This lid closes the front of a small sensor housing that rides on a forklift's carriage, in rain, dust and constant shocks.

The housing's rim is 244 × 195 outside with corner radii of 6, and its walls are 3 thick. Posts in the corners have holes for 4.2 × 32 tapping screws at ±105 and ±80.5 from the middle, 20 deep. The housing's top is screwed up against a steel bar that reaches 44 forward of the rim, so the lid goes on afterwards, from the front and under that bar. Between rim and lid lies a foam seal, 3 thick and about 4.5 wide along the sides. It should end up at 2, no matter how hard the screws are driven.

A red pilot lamp snaps in from the front, near the upper right corner: body 12, collar 17, 20 deep, made for a 3 thick panel. Loads travel in front of the housing, so lid and lamp may stand at most 40 above the rim. We need 150 a year, and fitters will take it off with gloves on.

The squeeze has to be right with any fitter, so the lid sets it itself: a collar 9 across and 2 high surrounds each screw and lands on the corner post. The foam then stops at 2, a third less than its free height.

The lid is printed in PA12 powder, like any small cover that wouldn't earn a mould at 150 a year. It is 14 high and hollow behind a 3 thick face, which also suits the lamp's snap. The edge is 4.5 wide, the same as the seal, except at the top.

Between the screws a thin lid would bow and let the foam leak. Four ribs, 6 wide and 18 deep, run along the edges to stop that. They reach 5 into the housing, 3 clear of its walls, and so also keep the lid roughly in place while the screws are started.

With 14 of lid and 2 of collar, the screws still bite 16 into the posts. The lamp has a 12.2 hole. Left bare, it would let rain creep in round the lamp's body, so a thin ring of neutral-cure silicone goes under the collar before the lamp snaps in. A new lamp needs a new ring.

A lid as tall as the housing would have no room under the bar. A print that comes out 0.3 too tall at the top would jam, as the screw holes give way by only 0.2. So the upper edge lies 1 under the bar, 96.5 above the middle. That edge is 3.5 wide, and still presses the foam on 2 of the rim's 3.

CAD program (CadQuery, mm):

```python
"""Pallet lid. Seen from the front, x is to the right and y up; z = 0 is the underside that meets the seal, 2 above the housing's rim."""

import cadquery as cq

CASE_WALL = 3
LID_H = 14
FACE_T = 3
LID_SCREW = 17
GASKET_GAP = 2
PALLET = (244, 195, 85)
BAR_GAP = 1  # between the lid's upper edge and the steel bar


def room(size, height, wall=CASE_WALL, post=LID_SCREW + 6):
    """The inside of a lid, without the corner posts."""
    posts = (
        cq.Workplane("XY")
        .rarray(size[0], size[1], 2, 2)
        .rect(2 * post, 2 * post)
        .extrude(height)
        .edges("|Z")
        .fillet(6)
    )
    return (
        cq.Workplane("XY")
        .rect(size[0] - 2 * wall, size[1] - 2 * wall)
        .extrude(height)
        .cut(posts)
    )


def ribs(size, depth):
    """Ribs that keep a lid flat on its gasket."""
    height = depth + LID_H - FACE_T
    base = cq.Workplane("XY", origin=(0, 0, -depth))
    along_x = base.rarray(1, size[1] - 18, 1, 2).rect(size[0] - 64, 6).extrude(height)
    along_y = base.rarray(size[0] - 18, 1, 2, 1).rect(6, size[1] - 64).extrude(height)
    return along_x.union(along_y)


def at_screws(size, diameter, height):
    """A cylinder at each screw, up from the collars' ends."""
    return (
        cq.Workplane("XY", origin=(0, 0, -GASKET_GAP))
        .rarray(size[0] - 2 * LID_SCREW, size[1] - 2 * LID_SCREW, 2, 2)
        .circle(diameter / 2)
        .extrude(height)
    )


PALLET_LAMP = (PALLET[0] / 2 - 34, PALLET[1] / 2 - 20)

lamp_hole = cq.Workplane("XY").center(*PALLET_LAMP).circle(12.2 / 2).extrude(LID_H)

result = (
    cq.Workplane("XY", origin=(0, -BAR_GAP / 2, 0))
    .rect(PALLET[0], PALLET[1] - BAR_GAP)
    .extrude(LID_H)
    .edges("|Z")
    .fillet(6)
    .cut(room(PALLET, LID_H - CASE_WALL, CASE_WALL + 1.5))
    .union(ribs(PALLET, 7))
    .union(at_screws(PALLET, 9, GASKET_GAP))
    .cut(at_screws(PALLET, 4.6, LID_H + GASKET_GAP))
    .cut(lamp_hole)  # sealed by silicone under the lamp's collar
)
```
